Inside the screen column of an outdoor robot, two posts, 130 mm apart, stand between a foot plate and a head plate that are 689.9 mm apart; both plates are 9.5 mm aluminium and close off the posts' ends. A plate with two computers, about 2 kg, is screwed to their front faces with M6 screws 115.4 and 505.4 mm above the foot plate. The robot's head is fixed on top, and somebody may push it with 200 N, 995 mm above the foot plate; 120 posts a year.

The push decides the section: 200 N × 995 mm = 199 N m, so about 100 N m a post at its foot. A 30 × 30 mm square tube with a 2 mm wall has a section modulus of about 1,860 mm³, which makes 53 MPa. Welding softens 6061-T6 to roughly 110 MPa beside the seam, so there is still a factor of two.

Aluminium welds to the aluminium plates and keeps weight low in a high place. The tube is sawn square to 689.9 mm, and its flat front gives the computer plate a seat.

Two 9 mm holes in the front wall take M6 rivet nuts, since the inside can't be reached. The lower one is 115 mm above the foot, clear of the metal that the weld softens. The rivet nuts go in after welding, so their open holes let the welding gases out, though both ends are closed. The 4 mm hole in the rear wall only adds to them and could be left out.

The part in CadQuery (millimetres):

```python
"""Upright. Drawn lying along x, with its middle at the origin: its foot is at the -x end, and its front wall faces -z."""

import cadquery as cq

PLATE = 3.04
THICK = 9.53
RIVET_NUT_D = 9
UP = (0, 0, 1)
DOWN = (0, 0, -1)
TUBE, TUBE_WALL, TUBE_R, VENT_D = 30, 1.5, 3, 4
DECK_Z = 492
DECK_TOP = DECK_Z + PLATE
NECK_Z = 1208
FLOOR_T = 4
MAST_WALL = 2
COMPUTER_PLATE_Z = (610, 1020)
MAST_TOP = NECK_Z - FLOOR_T


def wall_hole(x, normal, d):
    """A hole through one wall of a tube."""
    outward = cq.Vector(*normal)
    plane = cq.Plane(cq.Vector(x, 0, 0) + outward * (TUBE / 2), (1, 0, 0), outward)
    return cq.Workplane(plane).circle(d / 2).extrude(-(2 * TUBE_WALL + 2))


UPRIGHT_L = MAST_TOP - DECK_TOP - 2 * THICK
UPRIGHT_Z, COMPUTER_SCREW_Z = (MAST_TOP + DECK_TOP) / 2, (COMPUTER_PLATE_Z[0] + 10, COMPUTER_PLATE_Z[1] - 10)
UPRIGHT_HOLES = [wall_hole(z - UPRIGHT_Z, DOWN, RIVET_NUT_D) for z in COMPUTER_SCREW_Z] + [wall_hole(0, UP, VENT_D)]
length = UPRIGHT_L
holes = UPRIGHT_HOLES
wall = MAST_WALL

bore = cq.Workplane("XY").box(length, TUBE - 2 * wall, TUBE - 2 * wall).edges("|X").fillet(TUBE_R - wall)
part = cq.Workplane("XY").box(length, TUBE, TUBE).edges("|X").fillet(TUBE_R).cut(bore)
for hole in holes:
    part = part.cut(hole)

result = part
```
